A servo steers a vehicle's fin through one pair of gears; this is the gear on the servo. All sizes in mm, from the face of the servo's output disc.

- Output disc: 17 across, with a centring spigot of 3.96, 3 high, and three M2.5 threads on an 11 circle, right through its thickness of 4.3.
- Mating wheel: brass, 40 teeth, module 1, 20° pressure angle, face from 0.5 to 7.5; centres 30.15 apart.
- The servo turns twice as far as the fin: ±60°.
- Torque: 1 N·m running, 2 N·m peak, both ways.
- Dry hull, near salt air when opened.
- It must come off without pulling on the servo's shaft.
- 60 needed a year.

Two to one against 40 teeth gives 20 teeth, a 20 pitch circle. The peak tooth force is 2/0.010 = 200 N, or about 200/(7 × 0.32) = 89 MPa at the root. 316 stainless bears that, runs well against brass and stands salt air.

It is 8 thick and overlaps the wheel by 0.5 on each side, so small errors in height don't narrow the contact.

The 4 mm bore does two jobs: the blank is hobbed on it, and it then centres on the disc's spigot. Three 2.9 holes take M2.5 × 12 screws, which reach 4 into the disc. At peak each carries 2/(3 × 0.0055) = 121 N. The holes leave 1.8 of metal to the tooth roots. With the screws out, the gear lifts off without force.

CAD program (build123d, mm):

```python
"""Pinion."""

import functools
import math
from typing import NamedTuple
from build123d import *

HULL_R = 115
MODULE = 1
PINION_TEETH = 20
BACKLASH = 0.08
PINION_T = 8
HORN_PCD = 11
HORN_PILOT_D = 4
CLEARANCE = {2.5: 2.9, 3: 3.4, 4: 4.5, 5: 5.5, 6: 6.6, 10: 10.2, 16: 16.25}


def outline(points, plane=Plane.XY):
    """A closed outline; a third number is the radius of the arc that ends at that point."""
    with BuildSketch(plane) as sketch:
        with BuildLine():
            for a, b in zip(points, [*points[1:], points[0]]):
                if len(b) == 2:
                    Line(a[:2], b)
                elif abs(b[2]) < 2 * HULL_R or plane != Plane.XY:
                    RadiusArc(a[:2], b[:2], b[2])
                else:  # an arc whose centre lies beyond the axis revolves better as a spline
                    arc = RadiusArc(a[:2], b[:2], b[2], mode=Mode.PRIVATE)
                    Spline(*[arc @ (k / 8) for k in range(9)])
        make_face()
    return sketch.sketch


def circle_of(pcd, count, first=0):
    return [Rot(0, 0, first + 360 * k / count) * Pos(pcd / 2, 0, 0) for k in range(count)]


def lift(z):
    return Pos(0, 0, z)


class Drilled(NamedTuple):
    """A drilled hole; at is its mouth, with z pointing out."""
    at: Location
    d: float
    depth: float
    pitch: float = 0
    thread: float = 0
    sink: float = 0


def plain(at, d, depth):
    return Drilled(at, d, depth)


@functools.cache
def hole_section(d, depth, pitch, thread, sink):
    core = (d - pitch) / 2
    mouth = [(1, sink / 2), (0, sink / 2), ((d - sink) / 2, d / 2)] if sink else [(1, d / 2)]
    run_out = [(-thread, d / 2), (-thread, core)] if pitch else []
    return outline([(1, 0), *mouth, *run_out, (-depth, core), (-depth - 0.6 * core, 0)], Plane.ZX)


def drill(holes):
    """Cuts the holes from the part that is being built."""
    add([h.at * Solid.revolve(hole_section(*h[1:]).face(), 360, Axis.Z) for h in holes], mode=Mode.SUBTRACT)


def gear_outline(teeth):
    """Involute teeth of 20 degrees, one of them on +x."""
    pitch_r, pressure = MODULE * teeth / 2, math.radians(20)
    base_r, tip_r, root_r = pitch_r * math.cos(pressure), pitch_r + MODULE, pitch_r - 1.25 * MODULE
    start_r = max(base_r, root_r + 0.4 * MODULE)

    def half_angle(r):
        roll = math.acos(base_r / r)
        return (math.pi * MODULE / 2 - BACKLASH) / (2 * pitch_r) + math.tan(pressure) - pressure - math.tan(roll) + roll

    def at(r, angle):
        return r * math.cos(angle), r * math.sin(angle)

    foot = half_angle(start_r) + 0.25 * MODULE / root_r
    with BuildLine() as tooth:
        for side in (-1, 1):
            Line(at(root_r, side * foot), at(start_r, side * half_angle(start_r)))
            ThreePointArc(*[at(r, side * half_angle(r)) for r in (start_r, pitch_r, tip_r)])
        Line(*[at(tip_r, side * half_angle(tip_r)) for side in (-1, 1)])
        Line(at(root_r, foot), at(root_r, 2 * math.pi / teeth - foot))
    return Face(Wire([edge.rotate(Axis.Z, 360 * k / teeth) for k in range(teeth) for edge in tooth.edges()]))


PINION_HOLES = [plain(p * lift(PINION_T), CLEARANCE[2.5], PINION_T + 1) for p in circle_of(HORN_PCD, 3)]

with BuildPart() as part:
    extrude(gear_outline(PINION_TEETH), PINION_T, dir=(0, 0, 1))
    drill([plain(lift(PINION_T), HORN_PILOT_D, PINION_T + 1), *PINION_HOLES])

result = part.part
```
